A magnetic disc, 24 mm across with a 10 mm bore and 1.1 mm thick, tells a robot joint's drive where the rotor stands, and this part fixes it to the steel shaft's 8.54 mm end. Measured rearward from the rotor bearing's inner ring, which is 11.4 mm across, the disc must lie at 1.8 to 2.9 mm, where the shaft ends; a fixed wall with a 14.5 mm bore surrounds the first 0.9 mm. The disc may not slip at 3,515 rpm or when the joint is 80 C warmer than at assembly. Make 1,500 a year.

Any slip on the shaft would lose the motor's zero angle, so the 8.5 mm H7 bore is pressed on, up to 0.04 mm tight. Aluminium grows about 0.008 mm more than the steel over 80 C, and most of the grip remains.

That press strains the thin wall: 0.04/8.5 x 71,000 = 334 MPa if the shaft did not give at all. It is above the yield of common 6061 and below that of 7075-T6, so I use the latter.

The hub is 2.9 mm long. An 11 mm sleeve butts against the bearing's inner ring and sets the disc's position, well clear of the 14.5 mm wall. A 16 mm flange, 0.6 mm thick, backs the disc and stays 0.3 mm behind that wall. The disc is glued on a 9.96 mm seat, turned together with the bore so that it runs true.

The model, in FreeCAD:

```python
"""Encoder hub. z = 0 is its rear end, where the shaft ends; the bearing's inner ring is at z = 2.9.

The stations (_Z) are heights over the actuator's rear face; section() takes off the lowest.
"""

import FreeCAD as App
import Part
from FreeCAD import Vector

EDGE = 0.2
GLUE_GAP = 0.04
REAR_BEARING_Z = 15.4
SHAFT_Z, SHAFT_END_D = 12.5, 8.5
DISC_BORE = 10
DISC_T = 1.1
CUP_D, CUP_T, CUP_SLEEVE_D = 16, 0.6, 11
CUP = [
    (SHAFT_END_D, SHAFT_Z), (DISC_BORE - GLUE_GAP, SHAFT_Z, EDGE), (DISC_BORE - GLUE_GAP, SHAFT_Z + DISC_T), (CUP_D, SHAFT_Z + DISC_T),
    (CUP_D, SHAFT_Z + DISC_T + CUP_T, EDGE), (CUP_SLEEVE_D, SHAFT_Z + DISC_T + CUP_T), (CUP_SLEEVE_D, REAR_BEARING_Z), (SHAFT_END_D, REAR_BEARING_Z, EDGE)]


def section(corners):
    """Half section of a turned piece, on the XZ plane."""
    origin = min(corner[1] for corner in corners)
    points = [Vector(corner[0] / 2, 0, corner[1] - origin) for corner in corners]
    outline = []
    for i, corner in enumerate(corners):
        point = points[i]
        if len(corner) == 3:
            size = corner[2]
            for neighbour in (points[i - 1], points[(i + 1) % len(points)]):
                outline.append(point + (neighbour - point).normalize() * size)
        else:
            outline.append(point)
    return Part.Face(Part.makePolygon(outline + [outline[0]]))


hub = section(CUP).revolve(Vector(0, 0, 0), Vector(0, 0, 1), 360)

result = hub
Part.show(result)
```
